- In a servo's gear train, this wheel takes the drive from one pinion and turns another on its own axis. Heights are along that axis, from the case seam, in mm.
- Driving pinion: hardened steel, 8 teeth, module 0.3, shift 0.5, 20 degrees, 6.6 away, teeth from 0.3 to 2.7. Ratio 4.5 to 1.
- A fixed post, 5.6 across, stands on the wheel's own axis up to 4.0 and holds the shaft's lower bush, which ends at 4.1.
- The shaft starts above the post at 4.2. It has 9 teeth of module 0.3, shift 0.45, turned down to 3.03 across up to 7.0.
- Another shaft, 3.2 across, stands 7.42 away and widens to 5.05 above 3.0. A wheel passes overhead at 8.5, and one below has its top at 0.3.
- 0.23 N m at stall, 1,120 rpm, greased. 30,000 a year.

The teeth must run low, but the shaft only begins above the post. So the wheel is a hat: a toothed brim round the post and a crown that grips the shaft.

- The brim has 36 teeth and is 1.7 thick, so it ends 0.5 below the wide part of the next shaft. It is 11.1 across, which passes the neighbouring shaft by 0.27.
- The bore is 6.0 across and 3.7 deep, 0.2 clear of the post all round.
- The hub is 7.4 across, so its wall is 0.7. The whole wheel is 6.2 high.
- The crown is 2.5 thick, with a toothed hole broached to the shaft's tooth form. Nine flanks carry 0.23 N m at about 33 MPa. The entry is countersunk.

The tooth force is only 0.23 / 0.0054 = 43 N, so phosphor bronze is enough, and it runs well against hardened steel without heat treatment. The blank is turned from bar in one holding, which keeps brim, bore and hub concentric. Then it is broached and hobbed.

CAD program (CadQuery, mm):

```python
"""Second wheel. Its z = 0 is the brim's underside, 0.8 above the case seam."""

import math
import cadquery as cq

PRESSURE_ANGLE = 20
HAT_TEETH = (0.3, 36, -0.5)  # module, count, shift
HAT_TIP_D, HAT_BACKLASH = 11.1, 0.05
FINE_TEETH = (0.3, 9, 0.45)
SMALL_EDGE = 0.2  # chamfer on bushes, journals and toothed holes
SECOND_FACE = 1.7
HAT_D, HAT_BORE_D, HAT_BORE_H, HAT_H = 7.4, 6.0, 3.7, 6.2  # the second wheel sits over the fixed post
SEAT_D, PILOT_D = 3.0, 2.55
MOUTH_D = PILOT_D + 2 * SMALL_EDGE


def polar(radius, angle):
    return radius * math.cos(angle), radius * math.sin(angle)


def gear_profile(teeth, tip_d, foot_d=None, backlash=0):
    """Involute spur teeth, with a tooth on +X; tip_d and foot_d cut them short."""
    module, count, shift = teeth
    root_d = module * (count - 2.5 + 2 * shift)
    alpha = math.radians(PRESSURE_ANGLE)
    pitch_r = module * count / 2
    base_r, tip_r, foot_r = pitch_r * math.cos(alpha), tip_d / 2, (foot_d or root_d) / 2
    thickness = module * (math.pi / 2 + 2 * shift * math.tan(alpha)) - backlash

    def half_angle(r):
        pressure = math.acos(min(1, base_r / r))
        return thickness / (2 * pitch_r) + math.tan(alpha) - alpha - math.tan(pressure) + pressure

    def on(r, side, turn=0):
        return polar(r, turn + side * half_angle(r))

    start_r, step = max(base_r, foot_r), 2 * math.pi / count
    middle_r = (start_r + tip_r) / 2
    profile = cq.Workplane("XY").moveTo(*on(foot_r, -1))
    for k in range(count):
        turn = k * step
        if foot_r < base_r:
            profile = profile.lineTo(*on(base_r, -1, turn))
        profile = (
            profile.threePointArc(on(middle_r, -1, turn), on(tip_r, -1, turn))
            .threePointArc(on(tip_r, 0, turn), on(tip_r, 1, turn))
            .threePointArc(on(middle_r, 1, turn), on(start_r, 1, turn))
        )
        if foot_r < base_r:
            profile = profile.lineTo(*on(foot_r, 1, turn))
        profile = profile.threePointArc(on(foot_r, 0, turn + step / 2), on(foot_r, -1, turn + step))
    return profile.close()


wheel = (
    gear_profile(HAT_TEETH, HAT_TIP_D, backlash=HAT_BACKLASH)
    .extrude(SECOND_FACE)
    .union(cq.Workplane("XY", origin=(0, 0, SECOND_FACE)).circle(HAT_D / 2).extrude(HAT_H - SECOND_FACE))
    .cut(cq.Workplane("XY").circle(HAT_BORE_D / 2).extrude(HAT_BORE_H))
)

# The pinion enters from the top, which is countersunk.
toothed_hole = gear_profile(FINE_TEETH, SEAT_D, foot_d=PILOT_D).extrude(HAT_H)
countersink = (
    cq.Workplane("XY", origin=(0, 0, HAT_H))
    .circle(MOUTH_D / 2)
    .extrude(-2 * SMALL_EDGE, taper=45)
)

result = wheel.cut(toothed_hole).cut(countersink)
```
